Our pusher propeller must stand further aft than the engine's flange, because the cowl closes 100 mm behind that flange. Design the spacer between the two.

Datum: the flange's face and axis.
- Engine side: six M8 threads on a 75 mm circle, a 47 mm spigot 8 mm long, and three 10.2 mm holes for 10 mm drive pins on the same 75 mm circle, midway between screws.
- Propeller side: the hub's front face at 120 mm, with the same pattern and a 47 mm recess 10 mm deep.
- The six screws run from behind the hub, through the spacer, into the engine's flange.
- Drive pins are 24 mm long, half in each piece.

Mean torque at full power is 340 N·m at 2,390 rpm, and the pulses of a four-cylinder engine come on top. It must run true. Twelve a year.

The part is round and must run true, so it is turned from 7075-T6 bar. It is 120 mm long, which puts the hub 20 mm clear of the cowl's end.

Each end repeats its neighbour's fit: a 47 mm recess, 10 mm deep, over the engine's spigot, and a 47 mm spigot, 8 mm long, for the propeller. Both centre the hub, so the screws only clamp.

The general tolerance, ISO 2768-mK, would let these diameters be 0.3 mm out and the end face run out by 0.2 mm, which is nearly 4 mm at the tips of the 1.9 m propeller. So the drawing calls for H7 on the recess, f7 on the spigot, and at most 0.03 mm of run-out on the spigot and its face, measured from the recess and the engine-side face. The face then adds at most 0.6 mm at the tips.

Pulsing torque would work a joint that slips, so the clamping must hold the peaks. For four cylinders these are taken as twice the mean, or 680 N·m. With 23 kN in each screw and a friction of 0.15, the joint holds 6 × 23,000 × 0.15 × 0.0375 = 776 N·m. That takes screws of class 10.9; class 8.8 would fall short.

Three 10 mm pins at each end back up the clamping. They have 0.2 mm of play in the neighbours' holes, so they bear only if it slips. Then they carry 680 / (3 × 0.0375) = 6 kN each, or 50 MPa on the aluminium over 12 mm of depth. Their holes are reamed to H7 and placed within 0.05 mm, so that all three share.

The outside is 100 mm, which leaves 8 mm of metal beyond the six 8.5 mm screw holes. A 25 mm bore takes out weight where it adds little stiffness.

The model, in CadQuery:

```python
"""Hub extension."""

import cadquery as cq

EXTENSION = 120
FLANGE_CIRCLE, FLANGE_SPIGOT = 75, 47  # propeller flange: six M8 on a 75 circle
DRIVE_PIN = 10
DRIVE_PIN_L = 24

r = FLANGE_SPIGOT / 2  # recess H7, spigot f7; the spigot and its face run out by 0.03 at most
spool = (
    cq.Workplane("XZ")
    .polyline([
        (r + 0.6, 0), (49, 0), (50, 1), (50, EXTENSION - 1), (49, EXTENSION), (r - 0.02, EXTENSION),
        (r - 0.02, EXTENSION + 7), (r - 1, EXTENSION + 8), (12.5, EXTENSION + 8), (12.5, 10), (r, 10), (r, 0.6),
    ])
    .close()
    .revolve(360, (0, 0), (0, 1))
)

bolt_holes = cq.Workplane("XY").polarArray(FLANGE_CIRCLE / 2, 0, 360, 6).circle(8.5 / 2).extrude(EXTENSION)

# a blind pin hole in each end
pin_holes = (
    cq.Workplane("XZ")
    .polyline([
        (0, 0), (DRIVE_PIN / 2, 0), (DRIVE_PIN / 2, DRIVE_PIN_L / 2),
        (DRIVE_PIN / 2 - 0.1, DRIVE_PIN_L / 2), (0, DRIVE_PIN_L / 2 + 2.9),  # the drill's point
    ])
    .close()
    .revolve(360, (0, 0), (0, 1))
    .mirror("XY", (0, 0, EXTENSION / 2), union=True)
)
drive_pins = (
    cq.Workplane("XY")
    .polarArray(FLANGE_CIRCLE / 2, 30, 360, 3)
    .eachpoint(lambda place: pin_holes.val().moved(place))
)

result = spool.cut(bolt_holes).cut(drive_pins)
```
